The outer body of a prosthetic index fingertip gives the finger its shape and carries its rubber grip. From the middle joint's axis, X to the tip and Z to the back: a metal core 8 mm wide enters from behind, about 7 mm deep at X = 10 mm, narrowing to a rounded end at X = 20 mm; the neighbouring segment's cheeks end in a 6 mm radius about the axis, and the tip curls 100° past them toward the palm. The thumb meets the pad at X = 33 mm, 2.5 mm toward the middle finger, under a rubber thimble 1.6 mm thick that covers the last 13.5 mm at mid-depth, less on the back and more on the palm side. The pad takes 59 N, the hand is used indoors, and 150 are needed a year.

A curved skin with a sideways bend and a blind pocket suits laser-sintered PA12: it needs no tool, and dyeing makes it black.

The pocket follows the metal core with 0.1 mm all round for adhesive. The core carries the joint, so no pin bears on nylon. But the pocket runs straight while the outline bends toward the middle finger: if both sides bent alike, the wall near X = 18 mm at the pocket's palm-side edge, on the side away from that finger, would be only about 0.6 mm thick, too thin for sintered PA12. So the outline there is 0.6 mm wider on that side, which gives a wall of about 1 mm. Beyond the core's end the body is solid. There, 59 N × 13 mm bends a section of about 15 × 13 mm and gives only some 3 MPa.

The rear is cut to a 6.4 mm radius about the joint, 0.4 mm clear of the cheeks. On the palm side the cut slopes forward, which makes room when the finger curls.

The end leans 2.5 mm toward the middle finger to meet the thumb. With its rubber it reaches X = 41 mm; the body itself ends at 39.4 mm. Under the thimble the body is drawn in by 1.6 mm, so the rubber restores the outline.

CAD program (build123d, mm):

```python
"""Index fingertip."""

import functools
import math
from bisect import bisect
from collections import namedtuple
from itertools import accumulate
from build123d import *

Finger = namedtuple("Finger", "x y fan roll bent tip hook ridge")  # knuckle's place and angles, flexion, tip's length and side bend, ridge's start
FINGERS = {
    "index": Finger(104, -28.3, -2.5, 9.5, 25, 41, 2.5, 56),
    "middle": Finger(103.5, -6.5, 1.5, 4, 23, 45, 0, 47),
    "ring": Finger(102.5, 16.5, 5.5, -3, 26, 42, 0, 41),
    "little": Finger(100, 39, 9, -10, 27, 37, 0, 37),
}
LEVER_R, LEVER_ANGLE = 4.75, -52  # in the metal core, the pin of the link that curls the tip
BOND = 0.1
NOSE_W = 8
TONGUE_W = NOSE_W
TONGUE_R = 4.8
LEVER_EYE_R = 2.6
CLEVIS_R = 6
TANG_END = (17.5, -0.3)
TANG_HEEL = (10, -1)
TANG_R = 2.5
TIP_ROOT_ROWS = [(1, -7.4, 7.4, -6.5, 6.8, 3, 0.5), (9, -7.6, 7.6, -6.3, 7.3, 2.8, 0.5)]
TIP_END_ROWS = [(-23, -7.3, 7.3, -5.8, 7.2, 2.6, 0.5), (-15, -6.8, 6.8, -7.2, 5.1, 2.5, -1.2), (0, -5.8, 5.8, -8.6, 2.2, 2.4, -3.2)]  # from the tip's end
TIP_DOME = 6
TIP_DROOP = 1.3
PAD_WALL = 1.6  # a pad is a rubber thimble, long on the palm's side and short on the back
FINGER_PAD, FINGER_MOUTH = Pos(-13.5, 0, -1.6) * Rot(0, 13, 0), 38  # from the tip's end, X along the thimble; the slant of its mouth
FAR = 120  # beyond any piece


def polar(r, angle, about=(0, 0)):
    return about[0] + r * math.cos(math.radians(angle)), about[1] + r * math.sin(math.radians(angle))


ALONG_X = Rot(0, 90, 0)
AGAINST_X = Rot(0, -90, 0)
LEVER = polar(LEVER_R, LEVER_ANGLE)


def section(x, y0, y1, z0, z1, above, below, mid, relief=None):
    """Two superellipse arches; relief raises the upper one."""
    edges = []
    for high, power, lift in ((z1 - mid, above, relief), (z0 - mid, below, None)):
        count, turns = 72 if lift else 16, [k * math.pi / 400 for k in range(401)]
        fine = [Vector(x, (y0 + y1) / 2 + (y1 - y0) / 2 * math.copysign(abs(math.cos(t)) ** (2 / power), math.cos(t)), mid + high * round(math.sin(t), 12) ** (2 / power)) for t in turns]
        run = [0, *accumulate((b - a).length for a, b in zip(fine, fine[1:]))]
        spots = [(bisect(run, s := run[-1] * k / count) - 1, s) for k in range(1, count)]
        points = [fine[i] + (fine[i + 1] - fine[i]) * ((s - run[i]) / (run[i + 1] - run[i])) for i, s in spots]
        ends = [Vector(0, 0, math.copysign(run[-1] / count, high) * sign) for sign in (1, -1)]
        edges.append(Edge.make_spline([fine[0], *(map(lift, points) if lift else points), fine[-1]], ends, parameters=list(range(count + 1)), scale=False))
    return Wire(edges)


def spread(rows):
    return [(*r[:5], *(r[5] if isinstance(r[5], tuple) else (r[5], r[5])), r[6]) for r in rows]


def even(rows, count):
    """Rows at even steps, on curves that pass through the given ones and never overshoot them."""
    steps = [math.hypot(b[0] - a[0], max(abs(v - u) for u, v in zip(a[1:5], b[1:5]))) for a, b in zip(rows, rows[1:])]
    rates = [[(v - u) / h for u, v in zip(a, b)] for a, b, h in zip(rows, rows[1:], steps)]
    slopes = [rates[0], *([2 * p * q / (p + q) if p * q > 0 else 0 for p, q in zip(a, b)] for a, b in zip(rates, rates[1:])), rates[-1]]
    out = []
    for i in range(count):
        s, k = i * sum(steps) / (count - 1), 0
        while k < len(steps) - 1 and s > steps[k]:
            s, k = s - steps[k], k + 1
        t, h = s / steps[k], steps[k]
        out.append([(1 + 2 * t) * (1 - t) ** 2 * a + t * (1 - t) ** 2 * h * p + t * t * (3 - 2 * t) * b + t * t * (t - 1) * h * q for a, b, p, q in zip(rows[k], rows[k + 1], slopes[k], slopes[k + 1])])
    return out


def domed(row, depth, droop):
    """Rows that close an end over depth, from its pole inward; the pole lies lower by droop."""
    x, y0, y1, z0, z1, above, below, mid = row
    y, rows = (y0 + y1) / 2, []
    for f in (0.12, 0.2, 0.3, 0.4, 0.5, 0.6, 0.7, 0.8, 0.87, 0.93, 0.97, 0.99, 1):
        out = math.sqrt(1 - f * f)
        z = mid - droop * out
        rows.append((x + depth * (1 - out), y + (y0 - y) * f, y + (y1 - y) * f, z + (z0 - mid) * f, z + (z1 - mid) * f, above, below, z))
    return rows


def laid(rows, wall, start, end, droop=0):
    """Rows moved in by a wall, with their ends closed."""
    rows = spread(rows)
    near = [(rows[max(k - 1, 0)], rows[min(k + 1, len(rows) - 1)]) for k in range(len(rows))]
    rows = [(r[0], *(r[i] + wall * math.hypot(1, (b[i] - a[i]) / (b[0] - a[0])) * (1 if i % 2 else -1) for i in range(1, 5)), *r[5:]) for r, (a, b) in zip(rows, near)]
    for sign, depth in ((1, start), (-1, end)):
        first, *rest = rows[::sign]
        first = (first[0] + sign * (wall if depth else -wall / 4), *first[1:])
        rows = ((domed(first, sign * (depth - wall), droop) if depth else [first]) + rest)[::sign]
    return rows


def skin(rows, wall=0, start=0, end=0, count=24, relief=None, droop=0):
    """A smooth solid along X; start and end are the depths of domed ends. With a wall, the room inside it."""
    return Solid.make_loft([section(*r, relief) for r in even(laid(rows, wall, start, end, droop), count)])


def outline(*points, mode=Mode.ADD):
    """A polygon, whichever way round its corners are listed."""
    area = sum(a[0] * b[1] - a[1] * b[0] for a, b in zip(points, points[1:] + points[:1]))
    return Polygon(*(points if area > 0 else points[::-1]), align=None, mode=mode)


def belt(a, ra, b, rb):
    """Two circles and what their outer tangents enclose."""
    turn, lean = math.degrees(math.atan2(b[1] - a[1], b[0] - a[0])), math.degrees(math.acos((ra - rb) / math.dist(a, b)))
    near, far = [polar(ra, turn + t, a) for t in (lean, 180, -lean)], [polar(rb, turn + t, b) for t in (-lean, 0, lean)]
    add(Face(Wire([Edge.make_three_point_arc(*near), Edge.make_line(near[2], far[0]), Edge.make_three_point_arc(*far), Edge.make_line(far[2], near[0])])))


def core_outline(more=0):
    """Side view of a fingertip's core: tongue, lever and tapered tang."""
    with BuildSketch(Plane.XZ) as side:
        belt((0, 0), TONGUE_R + more, LEVER, LEVER_EYE_R + more)
        belt((0, 0), TONGUE_R + more, TANG_END, TANG_R + more)
        belt(LEVER, LEVER_EYE_R + more, TANG_HEEL, TANG_R + more)
    return side.sketch


def mouth(slant):
    return Plane(Rot(0, slant, 0) * ALONG_X)


def past_mouth(solid, slant):
    """What lies beyond a pad's slanted mouth."""
    with BuildPart() as end:
        add(solid)
        split(bisect_by=mouth(slant))
    return end.part


def pad_seat(place, slant, stub):
    split(bisect_by=Plane(place * Rot(0, slant, 0) * AGAINST_X))
    add(place * stub)


def tip_skin(f, wall=0):
    bend = (0.8 * f.hook, f.hook, f.hook)
    extra = (0.24 * f.hook, 0, 0)  # width on the side away from the bend, for 1 mm of wall beside the straight pocket
    return skin(TIP_ROOT_ROWS + [(r[0] + f.tip, r[1] + y - more, r[2] + y, *r[3:]) for r, y, more in zip(TIP_END_ROWS, bend, extra)], wall, end=TIP_DOME, droop=TIP_DROOP)


@functools.cache
def finger_end(wall):
    f = FINGERS["ring"]
    return past_mouth((Pos(f.tip, 0, 0) * FINGER_PAD).inverse() * tip_skin(f, wall), FINGER_MOUTH)


f = FINGERS["index"]

stub = finger_end(PAD_WALL)
with BuildPart() as tip:
    add(tip_skin(f))
    with BuildSketch(Plane.XZ):  # shoulders that clear the clevis
        Circle(CLEVIS_R + 0.4)
        outline((-5, -12), (10.4, -12), polar(CLEVIS_R + 0.3, 12), (3, 5), (3.6, 12), (-5, 12))
    extrude(amount=FAR, both=True, mode=Mode.SUBTRACT)
    extrude(core_outline(BOND), TONGUE_W / 2 + BOND, both=True, mode=Mode.SUBTRACT)
    pad_seat(Pos(f.tip, f.hook, 0) * FINGER_PAD, FINGER_MOUTH, stub)

result = tip.part
```
